The moving end of a pressure gauge's flattened tube, 5 x 2.8 mm outside, must be closed gas-tight and joined to the link that drives the pointer. From the centre of the tube's end face, the link's pivot (a rivet with a 1.4 mm shank) lies 4.1 mm ahead, and the link runs on a face 3.4 mm to the reader's side of the tube's axis, square to the section's long side. Proof pressure is 32.5 MPa, which on the whole end of the tube makes 400 N; the gauge's case leaves 6.8 mm ahead of the end face and 4.5 mm behind the axis, the tube itself must stay hard, and with two gauges in each of 5,000 products, 10,000 are needed a year.

One small block does both jobs: a cap over the tube and a lug for the link. The cap's slot is 5.1 x 2.9 mm and 6 mm deep, which leaves 0.1 mm for solder. The joint has about 13.2 x 6 = 79 mm², so 400 N makes only 5 MPa. Soft solder is strong enough for that, and its low heat keeps the tube hard. The end wall is 1 mm thick and the side walls 0.8 mm.

The lug is 1 mm thick and lies flush with the cap's front face, where the link runs. Its 1.5 mm hole takes the rivet, and it ends 6.3 mm ahead of the tube, inside the room given.

Brass C360 solders and mills well. Flat bar of 7 x 4.5 mm already has the outside size, so only the slot, the step behind the lug and the hole are cut. The slot's round ends suit a small end mill.

The part in CadQuery (millimetres):

```python
"""Tip piece. Caps the tube, and carries the link on its lug. A jig places its eye while it is soldered.

y runs ahead from the tube's end face, and z toward the reader from the middle of the lug's thickness.
The tube's axis lies at z = TIP_Z, which is -2.93.
"""

import cadquery as cq

SQUARE = 15
TUBE_H = 5
TUBE_W = 2.8
MOUTH, SOLDER_LAP = (TUBE_H + 0.1, TUBE_W + 0.1), 6
TUBE_START = cq.Vector(SOLDER_LAP - SQUARE / 2, -22, 4)
COIL_ARC = 462
COIL_PITCH = 5.4
TIP_Z = TUBE_START.z - COIL_PITCH * COIL_ARC / 360
TIP_W, TIP_H, TIP_WALL, TIP_EYE, TIP_END = 4.5, 7, 1, 4.1, 6.3
SECTOR_T = 1
RIVET_D = 1.4
RIVET_PLAY = 0.1

lug = (
    cq.Workplane("XY", origin=(0, -SOLDER_LAP, SECTOR_T / 2))
    .rect(TIP_W, SOLDER_LAP + TIP_END, centered=(True, False))
    .extrude(-SECTOR_T)
)
mouth = (
    cq.Workplane("XZ", origin=(0, 0, TIP_Z))
    .slot2D(*MOUTH, angle=90)
    .extrude(SOLDER_LAP)
)
tip = (
    cq.Workplane("XY", origin=(0, -SOLDER_LAP, SECTOR_T / 2))
    .rect(TIP_W, SOLDER_LAP + TIP_WALL, centered=(True, False))
    .extrude(-TIP_H)
    .union(lug)
    .cut(mouth)
    .faces(">Z")
    .workplane(origin=(0, TIP_EYE, 0))
    .hole(RIVET_D + RIVET_PLAY)
)

result = tip
```
